Two lower cross members, one at the front and one at the back, tie the side frames of a bench pipetting robot together and carry its deck, and nearly all of a 300 N tip force can fall on one of them at mid-length. Measured from the frame's outer end face and underside, each side frame offers a 9 mm hole for an M8 screw 20 mm in and 20 mm up, and wraps the member's end in a 2 mm band with a 30 mm outer corner radius; the frames stand 646 mm apart, and foot plates inside them begin 65 mm in. The deck's underside lies 38 mm up, with M4 screws coming down 50 mm in and 230 mm either side of the middle; the member shows from outside, is wiped with 70% ethanol, and is needed 300 times a year.

Both ends need a strong thread and the top needs two small ones, on a bar that is the same all along. An extrusion in 6063 gives all of that in its section, and leaves only sawing, drilling and tapping. Powder coat covers the visible faces.

The section is 60 x 35 mm. It stands 1 mm clear of the bands, and its outer corner has a 27 mm radius to follow theirs. At 60 mm it stops 2 mm short of the foot plates.

A 6.75 mm port runs through it, 17 mm from both outer faces. That is the core size for M8, so the saw cut is tapped 22 mm deep without drilling. The metal round the port is solid; beyond it the bar is hollow with 5 mm walls, which give the deck's M4 screws seven turns.

Resting on its ends, with a second moment of about 150,000 mm⁴, it bends 300 × 646³ / (48 × 70,000 × 150,000) = 0.16 mm.

The model, in CadQuery:

```python
"""Sill, the lower cross member. x runs from its middle; y = 0 and z = 0 are its own outer face and underside, 3 mm in and 3 mm up from the side frames' outer end face and underside."""

import cadquery as cq

BOTH = (-1, 1)
PITCH = {2.5: 0.45, 3: 0.5, 4: 0.7, 5: 0.8, 8: 1.25}


def grid(xs, ys):
    return [(x, y) for x in xs for y in ys]


def pair(half, middle=0):
    return middle - half, middle + half


SIDE = 325
FACE = 295
CORNER = 30
SHEET = 2
INNER = SIDE - SHEET
MEMBER_IN, PORT = SHEET + 1, 17  # the cross members lie 1 clear of the coated bands; their screw port, from their outer faces
SILL = (60, 35)
MEMBER_WALL = 5
MEMBER_Y = MEMBER_IN - FACE
DECK_HOLES = grid(pair(230), pair(245))


def member_body(size):
    """The hollow body of a cross member: its round corner lies in the bands' corners."""
    outside = (
        cq.Workplane("XY")
        .box(2 * INNER, size[0], size[1], centered=(True, False, False))
        .edges("<Y and <Z")
        .fillet(CORNER - MEMBER_IN)
    )
    left, right = PORT + 8, size[0] - MEMBER_WALL
    hollow = (
        cq.Workplane("YZ")
        .center((left + right) / 2, size[1] / 2)
        .rect(right - left, size[1] - 2 * MEMBER_WALL)
        .extrude(INNER, both=True)
        .edges("|X")
        .fillet(2)
    )
    port = (
        cq.Workplane("YZ")
        .center(PORT, PORT)
        .circle((8 - PITCH[8]) / 2)
        .extrude(INNER, both=True)
    )
    return outside.cut(hollow).cut(port)


size = SILL
holes = [(x, y - MEMBER_Y) for x, y in DECK_HOLES if y < 0]

member = member_body(size)
for s in BOTH:
    member = member.cut(
        cq.Workplane("YZ", origin=(s * INNER, PORT, PORT)).circle(8 / 2).extrude(-s * 22)
    )
member = member.cut(
    cq.Workplane("XY", origin=(0, 0, size[1]))
    .pushPoints(holes)
    .circle(4 / 2)
    .extrude(-MEMBER_WALL)
)

result = member
```
